Design the core that joins a polishing drum to its machine's 19 mm spindle, which drives through two opposite 6 x 6 keys (DIN 6885) and clamps the core over a length of 100 mm. From mid-length, it carries two aluminium discs, 74 mm across, whose 30 H7 bores run from 20 to 32 mm on either side with a 0.5 mm chamfer at the inner end; outside each disc come an O-ring of 1.5 mm cord in a 32.2 mm recess and a loose end plate with a 30 mm bore. Either disc may have to take the full 8 N m while air pushes it outward with 350 N. The machine is held by hand, so the core may weigh 150 g at most, and 3,000 a year are needed.

In steel this shape would weigh 380 g; in aluminium it is 136 g. It is turned from bar, drilled and reamed, and the keyways are broached 6.1 mm wide and 2.8 mm deep.

The discs are pressed on. A 30.06 mm seat gives at least 0.026 mm of interference, about 16 MPa over 10 mm of length. At a friction of 0.1 that holds 1,500 N or 22 N m. A 35 mm middle section forms the shoulders that set the discs' positions.

At the tightest fit the pressure reaches 45 MPa, and only 2.3 mm of wall remains over the keyway corners. Taking that wall all round, 45 x 15 / 2.3 = 293 MPa, which rules out 6061 and calls for 7075-T6. The bore closes by up to 0.05 mm, so it is reamed to 19.08 mm.

Outside the seats the tube drops to 29.8 mm. This guides each disc onto a 5 degree lead-in, centres the end plate, and squeezes the O-ring to 1.2 mm.

The model, in OpenSCAD:

```openscad
// Hub tube.

$fn = 96;

hub_d = 35;
hub_l = 100;
hub_chamfer = 0.5;
hub_fillet = 0.4;
bore_d = 19.08;  // 3/4 inch reamer, 0.03 over
key_w = 6.1;
key_depth = 2.8;
seat_d = 30;
seat_tight = 0.06;  // press fit of the discs, oiled, 0.03 to 0.07 tight at the limits
nose_d = 29.8;  // guides the disc onto the lead-in, and centres the end plate
lead_in = 1.5;  // length of the 5 degree taper from nose to seat
gland_h = 2;
floor_z = 34;
web = 14;
hub_shoulder_z = floor_z - web;
nose_z = floor_z - gland_h;
eps = 0.01;

bore = bore_d / 2;
seat = (seat_d + seat_tight) / 2;
nose = nose_d / 2;

// The upper half of the section, as (radius, height).
module half_section() {
    polygon(concat(
        [[bore, 0], [hub_d / 2, 0], [hub_d / 2, hub_shoulder_z]],
        [for (a = [270:-15:180])
            [seat + hub_fillet * (1 + cos(a)), hub_shoulder_z + hub_fillet * (1 + sin(a))]],
        [
            [seat, nose_z - lead_in],
            [nose, nose_z],
            [nose, hub_l / 2 - hub_chamfer],
            [nose - hub_chamfer, hub_l / 2],
            [bore + hub_chamfer, hub_l / 2],
            [bore, hub_l / 2 - hub_chamfer]
        ]
    ));
}

module tube() {
    difference() {
        rotate_extrude() {
            half_section();
            mirror([0, 1]) half_section();
        }
        cube([bore_d + 2 * key_depth, key_w, hub_l + 2 * eps], center = true);
    }
}

tube();
```
